- Middle length of a telescopic grab pole. Heights are from its lower end, which stands 1,391 mm above the floor with the jack down.
- Below: a jack screw, 33.7 mm outside, enters by 50 mm and lifts it 279 mm.
- Above: a 33.7 mm inner tube slides in, reaching 570 mm below the extension that carries it. The inner tube's highest cross hole is 99 mm below that extension, whose weld bead needs 3 mm.
- For low ceilings the extension is left out. A ceiling frame's socket, 38.8 mm bore, slips over this tube; its pin lies 28 mm below its closed end and 62 mm below the ceiling. This must suit 2,130 mm.
- Pins: 8 mm.
- Load: 2,500 N of thrust; 650 N m of bending at the lower end, at which the pole below yields.
- Indoors, 30,000 a year.

Its neighbours leave a ring between 33.7 and 38.8 mm. Tube of 38.1 x 2 mm fits it, with 0.4 mm of play inside and 0.7 mm outside. At the lower end 650 N m gives 650,000 / 1,946 mm³ = 334 MPa, plus 11 from the thrust. S355 just carries that.

The length is bounded both ways. The inner tube and the screw need 567 + 50 = 617 mm. A 2,130 mm ceiling allows 703 mm with the jack down. At 684 mm the lowest ceiling is 2,111 mm, so some jack travel is left for tightening.

The height pin's hole is 96 mm below the top end, which leaves the bead its 3 mm. The frame's hole is 26 mm below the end, so the tube stops 2 mm short of the socket's closed end and the pin takes the thrust. Both are 8.5 mm, drilled at right angles to each other. The tube is drawn, so no seam catches the sliding tube, then sawn, drilled and coated outside.

The model, in CadQuery:

```python
"""Upper tube."""

import cadquery as cq

POLE_D = 38.1
POLE_WALL = 2
UPPER_L = 684
PIN_HOLE = 8.5  # for an ISO 2341 clevis pin of 8
PIN_DOWN = 96  # height pin under the upper tube's end
TOP_PIN_DOWN = 26  # top pin under the end of the extension or, for low ceilings, of the upper tube


def tube(d, wall, length):
    """A cut length of round tube, standing on z = 0."""
    return cq.Workplane("XY").circle(d / 2).circle(d / 2 - wall).extrude(length)


height_pin = (
    cq.Workplane("XZ", origin=(0, 0, UPPER_L - PIN_DOWN))
    .circle(PIN_HOLE / 2)
    .extrude(POLE_D, both=True)
)
top_pin = (
    cq.Workplane("YZ", origin=(0, 0, UPPER_L - TOP_PIN_DOWN))
    .circle(PIN_HOLE / 2)
    .extrude(POLE_D, both=True)
)

upper = tube(POLE_D, POLE_WALL, UPPER_L).cut(height_pin).cut(top_pin)

result = upper
```
